This part is the core of a robot joint's drive. It holds motor, front rotor bearing and gear ring on one axis inside the joint's casting. 120 a year.

Datum: the face that the gear ring lies against, z toward the rear.
- Gear ring in front: 70 mm outside, 7.5 mm long, twelve M3 screws on a 62 mm circle.
- Front bearing: 20 × 32 × 7, entering from the rear.
- Stator: 60 mm outside, 10 mm stack, windings 4.5 mm beyond it at each end, to 56.4 mm diameter. It is glued in from the rear.
- Casting: 76 mm bore from the front to a shoulder at z 9, then 73.8 mm. A 6 mm dowel enters radially at z 4.5.
- A ring 76 mm across presses the part against that shoulder from the front.
- Rear flange: three M2.5 screws on a 65 mm circle, one of them 90° anticlockwise from the dowel, seen from the rear. Its 60 mm pilot enters this part by 0.6 mm, behind the stator.
- The part may reach z 34.
- Torque on the gear ring: 84 N m at worst.
- The gear ring must run true to the casting's bore.

Three bores and one outside seat must be concentric, so the part is turned in 6061, which also leads the stator's heat to the casting.

In front a skirt reaches 4 mm over the gear ring and centres it in a 70 mm bore, while twelve M3 threads, 6.5 mm deep, hold it. At 84 N m each screw must hold 84 / 0.031 / 12 = 226 N by friction.

The outside is 75.98 mm over 13 mm of length, then steps to 73 mm. That step lands on the casting's shoulder. A 6 mm hole, 5 mm deep, takes the dowel: 84 / 0.038 = 2.2 kN, or 74 MPa on the hole.

Behind the gear face a web holds the bearing, with a 0.8 mm lip as its stop. A 57.4 mm relief clears the front windings, and a shoulder at z 13 stops the stator in its 60.06 mm bore. The wall there is 6.5 mm, enough for the M2.5 threads at the rear. The part ends at z 28.3, just past the rear windings.

The model, in CadQuery:

```python
"""Large motor housing. z starts at the casting's front face and runs to the rear; the brief's datum, the gear ring's face, lies at z 43.3."""

import cadquery as cq

PITCH = {2.5: 0.45, 3: 0.5}
BOND = 0.06
RETAINED = 0.02
RING_L = 5.5
REAR_ANGLE = 90
LIP = 0.8
HUB_T = 5.5

cross = (60, 76, 8)  # crossed roller bearing: bore, outside, width
spline = (70, 7.5, 62, 12, 12)  # circular spline: outside, width, bolt circle, screws, their length
cup_l = 28.8  # flexspline's length
motor = (60, 10, 4.5, 1.8)  # outside, stack, end winding, bare rim
front = (20, 32, 7)  # front bearing: bore, outside, width

bore_r = max(cross[1], spline[0] + 3) / 2
can_r = bore_r - 1.5
rear_r = motor[0] / 2 + 2.5
z_cross = RING_L + cross[2]
z_hub = RING_L + 1.5
z_cup = max(z_cross + 1, z_hub + HUB_T)
z_gear = z_cup + cup_l
z_skirt, z_lock, z_seat = z_gear - 4, z_gear + 4.5, z_gear + 9
z_web = z_gear + LIP + front[2]
z_stack = z_web + 0.7 + motor[2]
z_can = z_stack + motor[1] + motor[2] + 0.8

LOCK_PIN = (6, 10)
LOCK_DEPTH = 5
SPLINE_THREAD = 6.5
REAR_THREAD = 5.5


def tapped(body, m, depth, r, count, z, start, up=False):
    """A bolt circle of blind threads, each with its core drilled two pitches deeper."""
    way = 1 if up else -1
    for d, length in ((m, depth), (m - PITCH[m], depth + 2 * PITCH[m])):
        body = (
            body.copyWorkplane(cq.Workplane("XY", origin=(0, 0, z)))
            .polarArray(r, start, 360, count)
            .circle(d / 2)
            .cutBlind(way * length)
        )
    return body


# Carries circular spline, front bearing and stator.
fit = bore_r - RETAINED / 2
spline_r = spline[0] / 2
stator_r = (motor[0] + BOND) / 2
web_r = motor[0] / 2 - motor[3] + 0.5
front_r = front[1] / 2

case = (
    cq.Workplane("XZ")
    .polyline([
        (spline_r, z_skirt + 0.3), (spline_r + 0.3, z_skirt),
        (fit, z_skirt),
        (fit, z_seat - 0.4), (fit - 0.4, z_seat),
        (can_r, z_seat),
        (can_r, z_can - 0.4), (can_r - 0.4, z_can),
        (stator_r + 0.3, z_can), (stator_r, z_can - 0.3),
        (stator_r, z_stack),
        (web_r, z_stack),
        (web_r, z_web),
        (front_r + 0.3, z_web), (front_r, z_web - 0.3),
        (front_r, z_gear + LIP),
        (front_r - 1.3, z_gear + LIP),
        (front_r - 1.3, z_gear),
        (spline_r, z_gear),
    ])
    .close()
    .revolve(360, (0, 0, 0), (0, 1, 0))
)

case = tapped(case, 3, SPLINE_THREAD, spline[2] / 2, spline[3], z_gear, 180 / spline[3], up=True)
case = tapped(case, 2.5, REAR_THREAD, rear_r, 3, z_can, REAR_ANGLE)

result = (
    case.copyWorkplane(cq.Workplane("YZ", origin=(bore_r, 0, z_lock)))
    .circle(LOCK_PIN[0] / 2)
    .cutBlind(-LOCK_DEPTH)
)
```
